Inside an argon glove box, a lift raises a furnace lid by 750 mm from one side, and this upright guides the lid's far side. Heights are from the shut lid's sealing face. The upright stands in an M12 thread, 20 mm deep, whose top face is at 0; the box's floor is at -40. A bronze block on the lid, 76 mm long with a 20 mm bore, covers heights 2 to 78 when the lid is shut and 752 to 828 when it is raised. The only support at the top is an eye at 835, from which a 6 mm dowel reaches down to 807. The lift carries the weight, so only side forces arrive here, such as a push from a gloved hand. It must be possible to tighten the upright by hand from inside the box. Twelve are built each year.

Fixed only at its foot, a 20 mm rod would be too limber: 100 N at the top would bend it 100 x 820³ / (3 x 193,000 x 7,700) = 12 mm. The top needs holding too, yet the block has to pass it. So the rod stops at 820 mm with a socket in its end, 6.2 mm wide and 18 deep, for the dowel. The raised block runs 8 mm past the end, with 68 of its 76 mm still on the rod.

I make it from bright 304 bar with turned ends, ground to 19.9 mm for 0.1 mm of play in the bore. Chrome gives the bronze a hard face to run on.

The M12 stud is 32 mm long and ends 8 mm above the box's floor. A relief at its root lets the rod's shoulder seat squarely. A 6 mm cross hole at 790 mm takes a bar for tightening, and both ends are chamfered by 1 mm to lead the block on.

The model, in OpenSCAD:

```openscad
// Guide rod.

$fn = 96;

GUIDE_D = 20;
GUIDE_ROD_D = 19.9;
GUIDE_L = 820;
GUIDE_STUD = 32;
GUIDE_STUD_M = 12;
GUIDE_STUD_PITCH = 1.75;
GUIDE_TOMMY_Z = 790;
GUIDE_SOCKET_D = 6.2;  // for the dowel that steadies the rod's top
GUIDE_SOCKET_L = 18;
eps = 0.01;

// The (radius, z) of a male thread, from its chamfered tip to the relief at its shoulder.
function threaded(m, tip, shoulder, pitch) =
    let (
        step = sign(shoulder - tip) * pitch,
        root = m / 2 - 0.8 * pitch
    )
    [
        [root, tip],
        [m / 2, tip + 0.8 * step],
        [m / 2, shoulder - 2 * step],
        [root, shoulder - 2 * step],
        [root, shoulder]
    ];

r = GUIDE_ROD_D / 2;

difference() {
    rotate_extrude()
        polygon(concat(
            [[0, -GUIDE_STUD]],
            threaded(GUIDE_STUD_M, -GUIDE_STUD, 0, GUIDE_STUD_PITCH),
            [
                [r - 1, 0],
                [r, 1],
                [r, GUIDE_L - 1],
                [r - 1, GUIDE_L],
                [0, GUIDE_L]
            ]
        ));

    // for the bar that tightens it
    translate([0, 0, GUIDE_TOMMY_Z])
        rotate([0, 90, 0])
            cylinder(d = 6, h = GUIDE_D, center = true);

    translate([0, 0, GUIDE_L - GUIDE_SOCKET_L])
        cylinder(d = GUIDE_SOCKET_D, h = GUIDE_SOCKET_L + eps);
}
```
